On a walk-along pallet truck the steering handle turns on an upright 44 mm shaft, and this part closes the 100 mm wide notch behind it in the dash cover, flush with the cover's top; the notch's closed end is a half circle of 50 mm radius about the shaft's axis. It also acts as a gate: a 10 mm pin that turns with the handle, 35 mm from the axis, must be able to sink 11 mm below the top surface within 45 degrees either side of straight back, and must be held up from there to 90 degrees, pressing down or sideways with up to 1.5 kN. Support comes from an upright steel wall 84 mm behind the axis, with two M10 threads 64 mm apart and 130 mm below the top surface, above a shelf 159 mm below it; 400 are made a year.

Cover and gate are one piece: a 94 mm wide angle of 10 mm S235, laser-cut and bent once. Its upright leg is screwed to the wall and its top leg fills the notch with 3 mm a side. The top leg ends 8 mm past the axis. That still supports the pin at 90 degrees, and its corners clear the notch's round end.

The opening joins a 48 mm wide shaft clearance to a sector that reaches 40.5 mm from the axis. The pin sinks right through the plate there and meets solid metal further round.

The weakest place is the 16.7 mm strip beside the sector's end. With the pin at 90 degrees, 1.5 kN acts 25 mm away: 37 N m on 279 mm³, or 133 MPa. At 7 mm thick it would see 271 MPa, which is past yield.

The sector stops 21 mm before the bend. A narrow die keeps the bend from distorting it. The part is powder-coated.

The model, in FreeCAD:

```python
"""Notch filler. Closes the console's notch behind the tiller, and is its gate: the gate bolt can sink into it only in the middle of the swing.

Drawn where it sits in the truck, with z = 0 on the floor: the handle's shaft has its axis at x = -460, y = 0, the wall's face is at x = -376, and the top surface is at z = 975."""

import math
import FreeCAD as App
import Part
from FreeCAD import Vector


def polar(r, angle, centre=(0, 0)):
    return centre[0] + r * math.cos(math.radians(angle)), centre[1] + r * math.sin(math.radians(angle))


CLEAR = {3: 3.4, 4: 4.5, 5: 5.5, 6: 6.6, 8: 9, 10: 11, 12: 13.5, 16: 17.5}
BULKHEAD_X = -376
NOTCH_W = 100
PEDESTAL_Z = 975
TILLER_X = -460
BRIDGE_Z = 806
BRIDGE_T = 10
FILLER_T = 10
FILLER_HOLES = [(-32, 845), (32, 845)]
GATE_ANGLE = 45
BOLT_X = 35
BOLT_D = 10


def line(a, b):
    return Part.LineSegment(a, b).toShape()


def arc(a, b, c):
    return Part.Arc(a, b, c).toShape()


half, axis, shaft = NOTCH_W / 2 - 3, (TILLER_X, 0), 24

# The folded sheet, drawn in section and extruded across the notch
inner = 12
outer = inner + FILLER_T
bend = (BULKHEAD_X - outer, PEDESTAL_Z - outer)
bottom, end = BRIDGE_Z + BRIDGE_T + 12, TILLER_X - 8


def side(x, z):
    return Vector(x, -half, z)


p = [
    side(BULKHEAD_X, bottom),
    side(BULKHEAD_X, bend[1]),
    side(bend[0], PEDESTAL_Z),
    side(end, PEDESTAL_Z),
    side(end, PEDESTAL_Z - FILLER_T),
    side(bend[0], PEDESTAL_Z - FILLER_T),
    side(BULKHEAD_X - FILLER_T, bend[1]),
    side(BULKHEAD_X - FILLER_T, bottom),
]
section = Part.Wire([
    line(p[0], p[1]),
    arc(p[1], side(*polar(outer, 45, bend)), p[2]),
    line(p[2], p[3]),
    line(p[3], p[4]),
    line(p[4], p[5]),
    arc(p[5], side(*polar(inner, 45, bend)), p[6]),
    line(p[6], p[7]),
    line(p[7], p[0]),
])
part = Part.Face(section).extrude(Vector(0, 2 * half, 0))

# The shaft's slot and the gate, in one outline that is open past the sheet's end
slot_r = (BOLT_D + 1) / 2
near, far = BOLT_X - slot_r, BOLT_X + slot_r


def top(x, y):
    return Vector(x, y, PEDESTAL_Z - 2 * FILLER_T)


def gate_point(r, angle):
    return top(*polar(r, angle, axis))


def gate_end(sign):
    return top(*polar(slot_r, sign * (GATE_ANGLE + 90), polar(BOLT_X, sign * GATE_ANGLE, axis)))


g = [
    top(end - 10, -shaft),
    top(TILLER_X, -shaft),
    gate_point(shaft, -GATE_ANGLE),
    gate_point(near, -GATE_ANGLE),
    gate_point(far, -GATE_ANGLE),
    gate_point(far, GATE_ANGLE),
    gate_point(near, GATE_ANGLE),
    gate_point(shaft, GATE_ANGLE),
    top(TILLER_X, shaft),
    top(end - 10, shaft),
]
mid_angle = (90 + GATE_ANGLE) / 2
gate = Part.Wire([
    line(g[0], g[1]),
    arc(g[1], gate_point(shaft, -mid_angle), g[2]),
    line(g[2], g[3]),
    arc(g[3], gate_end(-1), g[4]),
    arc(g[4], gate_point(far, 0), g[5]),
    arc(g[5], gate_end(1), g[6]),
    line(g[6], g[7]),
    arc(g[7], gate_point(shaft, mid_angle), g[8]),
    line(g[8], g[9]),
    line(g[9], g[0]),
])
part = part.cut(Part.Face(gate).extrude(Vector(0, 0, 3 * FILLER_T)))

for y, z in FILLER_HOLES:
    start = Vector(BULKHEAD_X - 2 * FILLER_T, y, z)
    part = part.cut(Part.makeCylinder(CLEAR[10] / 2, 3 * FILLER_T, start, Vector(1, 0, 0)))

result = part
Part.show(result)
```
